A bearing at the end of a linear axis sits open at the bottom of a recess, and we need a lid that keeps dirt and fingers out. The recess is 125 x 61 with 8.5 corner radii and 5 deep, and nothing may stand out of it.

Taking the recess's centre as datum, there are M6 threads, 15 deep, at 50 to each side, two of them 14 above and two 18 below. The shaft turns on an axis 3.5 above the centre. It is 17 across and ends 0.5 short of the recess's floor. It can grow outward as it warms, so leave it at least 2 of room. The lid carries no load. The place is dry and indoors, and we need 200 a year.

With no load and a flat shape, this is a laser-cut blank of 5 mm 6061-T6, as thick as the recess is deep. It measures 124 x 60 with R8 corners, so a cut edge has 0.5 of room all round and needs no milling.

Nothing may stand out, so the four M6 screws are countersunk. The countersinks go 3.4 deep into the 5 of metal.

The shaft's end would have only 0.5 of room behind a flat lid. A round relief 30 across and 2 deep, milled on the shaft's axis, raises that to 2.5 and still leaves 3 of metal. The screw rows lie unevenly about the centre, so the lid can't be screwed on upside down with its relief in the wrong place. It is tumbled to take off the edges, then anodised.

The part in CadQuery (millimetres):

```python
"""End cover.

The recess's centre lies on the origin, y is up, and the outer face lies on z = 0.
AXIS_Z, COVER_Z and the screws' heights count from the underside of the linear axis, 112 below that centre.
"""

import cadquery as cq

AXIS_Z = 115.5  # height of the shaft's axis
CLEARANCE = {4: 4.5, 5: 5.5, 6: 6.6, 8: 9}
COVER_SCREWS = [(s * 50, z) for s in (-1, 1) for z in (94, 126)]
COVER_W, COVER_H, COVER_T, COVER_R, COVER_Z = 124, 60, 5, 8, 112
COVER_RELIEF_D, COVER_RELIEF = 30, 2  # clears the shaft's end
COUNTERSINK_D = 13.44  # ISO 10642 M6

cover = (
    cq.Workplane("XY")
    .box(COVER_W, COVER_H, COVER_T, centered=(True, True, False))
    .edges("|Z")
    .fillet(COVER_R)
    # "YX" looks into the outer face, with y as its first coordinate
    .copyWorkplane(cq.Workplane("YX"))
    .pushPoints([(y - COVER_Z, x) for x, y in COVER_SCREWS])
    .cskHole(CLEARANCE[6], COUNTERSINK_D, 90)
    .copyWorkplane(cq.Workplane("XY", origin=(0, AXIS_Z - COVER_Z, COVER_T)))
    .circle(COVER_RELIEF_D / 2)
    .cutBlind(-COVER_RELIEF)
)

result = cover
```
